This is the turning lid of a cargo drone's motor: it joins the magnet ring, the shaft and the propeller, which sits on its top face with four M5 screws at ±15 by ±15 mm. Measured down from that face, the steel magnet ring (148 mm outside, 144 inside) begins at 14 mm, the fixed bearing nose, 36 mm across, ends at 17.4 mm and the coils at 19 mm, while the hardened shaft, 22.07 h5 in diameter (22.061 to 22.070 mm), runs through the centre with a 26 mm head on top. At up to 2,400 rpm it passes 35 N m from magnets to propeller, 520 N of lift and a bending moment of 50 N m that reverses every turn, it may reach 90 °C, cooling air has to leave through it, and 800 are needed a year.

The reversing moment decides the middle. A web alone would give the shaft too short a seat, so a boss of 58 mm above and a hub of 36 mm below make it 16 mm long. The hub ends 1.4 mm over the fixed nose. The bore is 22 H7, so the shaft is 0.040 to 0.070 mm tight, to keep its grip as the aluminium warms.

Torque goes round the outside of that fit. A spigot of 143.9 mm, 4 mm long, is glued in the magnet ring, where 35 N m makes about 0.3 MPa. From there it passes through a 4 mm web to the boss and the four M5 threads, each 10 mm deep.

Twelve holes of 8 mm in the web let the air out. The cap is turned from 6061, because spigot, bore and propeller face must run true together. The recess round the lower hub is turned with them, and the holes are then drilled.

CAD program (build123d, mm):

```python
"""Rotor cap. The propeller's face lies at z = 114, and z points toward the propeller."""

from math import cos, radians, sin
from build123d import *

GLUE = 0.1
LEAD_IN = 0.5
BELL_D = 148
BELL_WALL = 2
CAP_Z = 100
CAP_TOP = 108
CAP_BEVEL = 3
CAP_SPIGOT, CAP_RECESS_D, CAP_RECESS_Z, CAP_BOSS_D, CAP_BOSS_Z = 4, 138, 104, 58, 114
CAP_HUB_D, CAP_HUB_Z = 36, 98  # a hub under the cap lengthens the shaft's seat, which carries the propeller's moment
VENT_R, VENT_D, VENT_COUNT = 52, 8, 12
SHAFT_SEAT_D = 22
PROP_SCREWS = [(x, y) for x in (-15, 15) for y in (-15, 15)]
Z = Vector(0, 0, 1)
DOWN = (Align.CENTER, Align.CENTER, Align.MAX)


def polar(r, angle):
    return r * cos(radians(angle)), r * sin(radians(angle))


def facing(at, way):
    return Location(Plane(at, z_dir=way))


def holes(points, way, d, depth):
    """Holes that open toward way."""
    with Locations(*[facing(p, way) for p in points]):
        Cylinder(d / 2, depth, align=DOWN, mode=Mode.SUBTRACT)


def on(points, z):
    return [(x, y, z) for x, y in points]


def contour(*corners):
    """A polygon; a third number rounds that corner."""
    points = [c[:2] for c in corners]
    area = sum(a[0] * b[1] - b[0] * a[1] for a, b in zip(points, points[1:] + points[:1]))
    with BuildSketch() as shape:
        Polygon(*(points if area > 0 else points[::-1]), align=None)
        for x, y, radius in [c for c in corners if len(c) == 3]:
            fillet(shape.vertices().sort_by_distance((x, y, 0))[0], radius)
    return shape.sketch


def turned(*profile):
    with BuildPart() as body:
        with BuildSketch(Plane.XZ):
            add(contour(*profile))
        revolve(axis=Axis.Z)
    return body.part


SPIGOT_R = (BELL_D - GLUE) / 2 - BELL_WALL
CAP_PROFILE = (
    (CAP_RECESS_D / 2, CAP_Z - CAP_SPIGOT), (SPIGOT_R - LEAD_IN, CAP_Z - CAP_SPIGOT), (SPIGOT_R, CAP_Z - CAP_SPIGOT + LEAD_IN), (SPIGOT_R, CAP_Z), (BELL_D / 2, CAP_Z),
    (BELL_D / 2, CAP_TOP - CAP_BEVEL), (BELL_D / 2 - CAP_BEVEL, CAP_TOP), (CAP_BOSS_D / 2, CAP_TOP), (CAP_BOSS_D / 2, CAP_BOSS_Z),
    (SHAFT_SEAT_D / 2, CAP_BOSS_Z), (SHAFT_SEAT_D / 2, CAP_HUB_Z), (CAP_HUB_D / 2, CAP_HUB_Z), (CAP_HUB_D / 2, CAP_RECESS_Z), (CAP_RECESS_D / 2, CAP_RECESS_Z))
VENTS = [polar(VENT_R, 360 / VENT_COUNT * (k + 0.5)) for k in range(VENT_COUNT)]

with BuildPart() as cap:
    add(turned(*CAP_PROFILE))
    holes(on(VENTS, CAP_TOP), Z, VENT_D, CAP_TOP - CAP_RECESS_Z)
    holes(on(PROP_SCREWS, CAP_BOSS_Z), Z, 5, CAP_BOSS_Z - CAP_RECESS_Z)

result = cap.part
```
